One part joins a pump's wet end to its motor and holds the front bearing. The motor must stay closed when the pump is opened. Datum: the cover plate's seat.
- Cover plate: 120.4 mm across; its 31 mm pocket reaches 10 mm behind. At 24 bar proof it and the O-ring round it push with 29 kN.
- Casing sleeve: 129 mm outside, seated 4 mm in front.
- Four M8 staybolts on a 100 mm square, ending 6 mm in front, 10 kN each.
- A 30 mm thrower turns 11.5 to 13.5 mm behind; its drips must drain downward.
- Lip seal 20 x 30 x 5 mm, from 16 mm behind.
- Bearing 47 x 14 mm, from 25 mm behind, thrust 300 N forward (estimate); a shaft circlip turns before it. A 72 mm retainer behind takes three M4 on a 59 mm circle.
- Motor housing: face 14 mm behind, 89 mm bore, four M5 on a 90 mm square.
- Floor 75 mm below the axis.
- 20,000 a year.

The flange carries 29 kN from the water on one side and a bearing on the other. Cast iron is stiff and cheap in this bulk, so I sand cast it and machine the seats.

The sleeve enters a 129.3 mm bore and stops on a step. The cover plate lies 4 mm deeper, on iron at least 9 mm thick except at the drain. Four lugs reach 18 mm in front of the datum, which gives each staybolt 12 mm of thread, 1.5 diameters.

Behind the plate a 38 mm chamber surrounds the thrower. A 5 mm hole leads straight down from it, so drips leave before the lip seal.

The bearing seat is 47 mm across and 14 mm deep. Its front shoulder opens at 40 mm: it takes the forward thrust on the outer ring and leaves room for the circlip. The 72 mm hub round it gives the retainer its face.

An 88.9 mm spigot centres the housing. The main ring's 70 mm radius stays 5 mm off the floor.

CAD program (CadQuery, mm):

```python
"""Motor flange. z runs along the axis, from 0 at the cover plate's seat back toward the motor; -y is down."""

from math import radians, sqrt, tan
import cadquery as cq

PITCH = {3: 0.5, 4: 0.7, 5: 0.8, 6: 1, 8: 1.25, 20: 1.5}
SLEEVE_X = 36
SLEEVE_L = 78
BELL_R = 64.5
STAY = 100
STAY_THREAD = 14
BELL_PLAY = 0.15
FLOOR_X = 118
COVER_R = 60.2
JOINT_X = 131.5
FRONT_BEARING, FRONT_BEARING_X = (20, 28.6, 47, 14), 143  # ISO 15 6204: bore, inner ring, outside, width
CHAMFER = 0.6
LIP_SEAL = (30, 20, 5)
LIP_SEAL_X = 134
RETAINER_X = FRONT_BEARING_X + FRONT_BEARING[3]
RETAINER_D = 72
RETAINER_R = 29.5
LUG_X, RING_X, RING_BACK_X, RING_R, PAD_R, PAD_HOLE, DRAIN_X, DRAIN_D = 100, 104, 127, 70, 72.5, 7, 123, 5
LUG_D, PAD_W, PRY_R, PRY_W, PRY_DEPTH = 20, 22, 68, 17, 5
HOUSING_X = 132
BARREL_R = 48.5
SPIGOT_D = 89
SPIGOT_L = 4
SPIGOT_R = SPIGOT_D / 2 - 0.05
EARS = 90
EAR_R = 7


def level(z):
    return cq.Workplane("XY", origin=(0, 0, z))


def under(z):
    """The workplane of a face that looks forward, toward -z."""
    return cq.Workplane(cq.Plane((0, 0, z), (1, 0, 0), (0, 0, -1)))


def tapped(body, points, size, depth):
    """Tapped holes into the face at each of the points."""
    drill, drill_depth = size - PITCH[size], depth + 2 * PITCH[size]
    body = body.cut(points.circle(size / 2).extrude(-depth))
    return body.cut(points.circle(drill / 2).extrude(-drill_depth))


def turned(*outline):
    """The solid of revolution of (radius, z) corners."""
    return cq.Workplane("XZ").polyline(outline).close().revolve(360, (0, 0), (0, 1))


def square(pitch):
    return [(x * pitch / 2, y * pitch / 2) for x, y in ((1, 1), (-1, 1), (-1, -1), (1, -1))]


def ears(workplane, radius=BARREL_R):
    """A disc with the four corner ears that the motor's screws go through."""
    reach = EARS / sqrt(2)
    root = sqrt(radius**2 - EAR_R**2)  # where an ear's sides meet the disc
    outline = workplane.moveTo((root + EAR_R) / sqrt(2), (root - EAR_R) / sqrt(2))
    for x, y in square(EARS):

        def at(along, across):
            return (along * x - across * y) / reach, (along * y + across * x) / reach

        outline = (
            outline.lineTo(*at(reach, -EAR_R))
            .threePointArc(at(reach + EAR_R, 0), at(reach, EAR_R))
            .lineTo(*at(root, EAR_R))
            .threePointArc(at(radius / sqrt(2), radius / sqrt(2)), at(EAR_R, root))
        )
    return outline.close()


HUB_R, LEAK_R, LIP_R, STEP_X = RETAINER_D / 2, 19, LIP_SEAL[0] / 2, SLEEVE_X + SLEEVE_L
FLANGE_FRONT = [(r, x - FLOOR_X) for r, x in [(BELL_R + 0.6, LUG_X), (BELL_R + BELL_PLAY, LUG_X + 1), (BELL_R + BELL_PLAY, STEP_X), (COVER_R + BELL_PLAY, STEP_X),
                                              (COVER_R + BELL_PLAY, FLOOR_X), (LEAK_R, FLOOR_X), (LEAK_R, JOINT_X + 1), (LIP_R - 2, JOINT_X + 1)]]
FLANGE_REAR = [(r, x - FLOOR_X) for r, x in [(FRONT_BEARING[2] / 2 + CHAMFER, RETAINER_X), (FRONT_BEARING[2] / 2, RETAINER_X - CHAMFER), (FRONT_BEARING[2] / 2, FRONT_BEARING_X),
                                             (20, FRONT_BEARING_X), (20, FRONT_BEARING_X - 2.5), (LIP_R + 0.4, FRONT_BEARING_X - 2.5), (LIP_R, FRONT_BEARING_X - 3.5),
                                             (LIP_R, LIP_SEAL_X), (LIP_R - 2, LIP_SEAL_X)]]
FLANGE_SPIGOT = [(r, x - FLOOR_X) for r, x in [(HUB_R, RETAINER_X), (HUB_R, HOUSING_X + SPIGOT_L), (SPIGOT_R - CHAMFER, HOUSING_X + SPIGOT_L),
                                               (SPIGOT_R, HOUSING_X + SPIGOT_L - CHAMFER), (SPIGOT_R, HOUSING_X)]]


def motor_flange_casting():
    back = RING_BACK_X - FLOOR_X
    x, y = PAD_R, PAD_W / 2
    pads = [(x, y), (x - 10, y + 10), (10 - x, y + 10), (-x, y),
            (-x, -y), (10 - x, -y - 10), (x - 10, -y - 10), (x, -y), (x, y)]
    plan = (
        cq.Sketch()
        .circle(RING_R)
        .polygon(pads)  # side pads
        .push(square(STAY))
        .circle(LUG_D / 2 + 1)
        .reset()
        .clean()
        .vertices()
        .filter(lambda v: abs(v.Center().Length - RING_R) < 0.01 or abs(v.Center().x) > RING_R)
        .fillet(4)
        .reset()
    )
    body = under(back).placeSketch(plan).extrude(RING_BACK_X - RING_X, taper=1.5)
    body = body.faces("<Z").edges().fillet(1.2)

    # pockets for levering the sleeve out
    pocket = cq.Sketch().rect(2 * PRY_R, PRY_W).vertices().fillet(2).reset()
    body = body.cut(level(RING_X - FLOOR_X).placeSketch(pocket).extrude(PRY_DEPTH, taper=3))

    length = RING_BACK_X - LUG_X
    cone = cq.Solid.makeCone(LUG_D / 2, LUG_D / 2 + length * tan(radians(1.5)), length, cq.Vector(0, 0, LUG_X - FLOOR_X))
    lug = cq.Workplane(obj=cone).faces("<Z").edges().fillet(2.5)
    for x, y in square(STAY):
        body = body.union(lug.translate((x, y, 0)))

    return body.union(ears(level(back)).extrude(HOUSING_X - RING_BACK_X, taper=2))


part = motor_flange_casting()
part = part.union(turned((0, FLANGE_SPIGOT[0][1]), *FLANGE_SPIGOT, (0, FLANGE_SPIGOT[-1][1])))
part = part.cut(turned((0, LUG_X - FLOOR_X), *FLANGE_FRONT, *FLANGE_REAR[::-1], (0, FLANGE_REAR[0][1])))
part = tapped(part, under(LUG_X - FLOOR_X).pushPoints(square(STAY)), 8, STAY_THREAD)
part = tapped(part, level(HOUSING_X - FLOOR_X).pushPoints(square(EARS)), 5, 9.5)
part = tapped(part, level(RETAINER_X - FLOOR_X).polarArray(RETAINER_R, 0, 360, 3), 4, 9.5)
for x in (PAD_R, -PAD_R):
    part = part.cut(cq.Workplane("YZ", origin=(x, 0, 0)).circle(PAD_HOLE / 2).extrude(5, both=True))
part = part.cut(
    cq.Workplane("XZ", origin=(0, -RING_R - 1, DRAIN_X - FLOOR_X))
    .circle(DRAIN_D / 2)
    .extrude(-(RING_R - LEAK_R + 3))  # drains the seal's leakage
)

result = part
```
